A sealed computer inside a box gives off 6 W through its flat base, which is pressed against the inside of the box's 2 mm aluminium lid. Outside, still and sometimes damp air must take up that heat, with the computer's case at most 40 K above the air. The lid stands upright; from the computer's centre, its four M3 screws come through at ±38.5 mm vertically and ±22.5 mm across, 10 mm long under the head, of which the computer's 3 mm flange and the lid use 5 mm. Free room on the lid is 106 mm high and 70 mm wide, and 40 mm deep. The yearly number is 100.

With no fan, the heat must leave by rising air, so I want upright fins in a good conductor. A length sawn from 6063-T6 profile gives that without a tool. It is black anodised against damp and to radiate better.

The piece is 96 mm high, 56 mm wide and 26 mm deep: a 5 mm base and seven fins, each 2 mm thick, at a pitch of 9 mm. The 7 mm gaps leave room for air to rise.

The exposed section measures about 360 mm round, so the area is 0.36 x 0.096 = 0.035 m². At an assumed 6 W/m²K that carries 0.21 W/K, and 6 W raises it by 29 K. This is an estimate to be tested; the lid itself helps.

The pitch also suits the screws. At ±22.5 mm they fall in the middle of the outermost gaps, where the base is tapped M3 right through. The last 5 mm of each screw fill the base exactly.

CAD program (OpenSCAD, mm):

```openscad
// Heat sink. As mounted, x points up and z out from the lid; the origin lies on the lid's outer face, at the computer's centre.

$fn = 96;

SINK = [96, 56, 26];  // the computer is screwed to it through the lid, on thermal paste; the fins stand upright
SINK_BASE = 5;
FINS = 7;
FIN_T = 2;
FIN_PITCH = 9;
BOARD_EDGE = 4.5;
COMPUTER = [86, 54, 13];
SIDES = [-1, 1];  // either side of the centre, along x and y
eps = 0.01;

module corners(size) {
    for (a = SIDES, b = SIDES)
        translate([a * (size[0] / 2 - BOARD_EDGE), b * (size[1] / 2 - BOARD_EDGE), 0])
            children();
}

module sink_section() {
    translate([-SINK[1] / 2, 0])
        square([SINK[1], SINK_BASE]);
    for (k = [0 : FINS - 1])
        translate([SINK[1] / 2 - k * FIN_PITCH - FIN_T, 0])
            square([FIN_T, SINK[2]]);
}

difference() {
    rotate([90, 0, 90])
        linear_extrude(height = SINK[0], center = true)
            sink_section();
    corners(COMPUTER)
        translate([0, 0, -eps])
            cylinder(r = 1.5, h = SINK_BASE + 2 * eps);
}
```
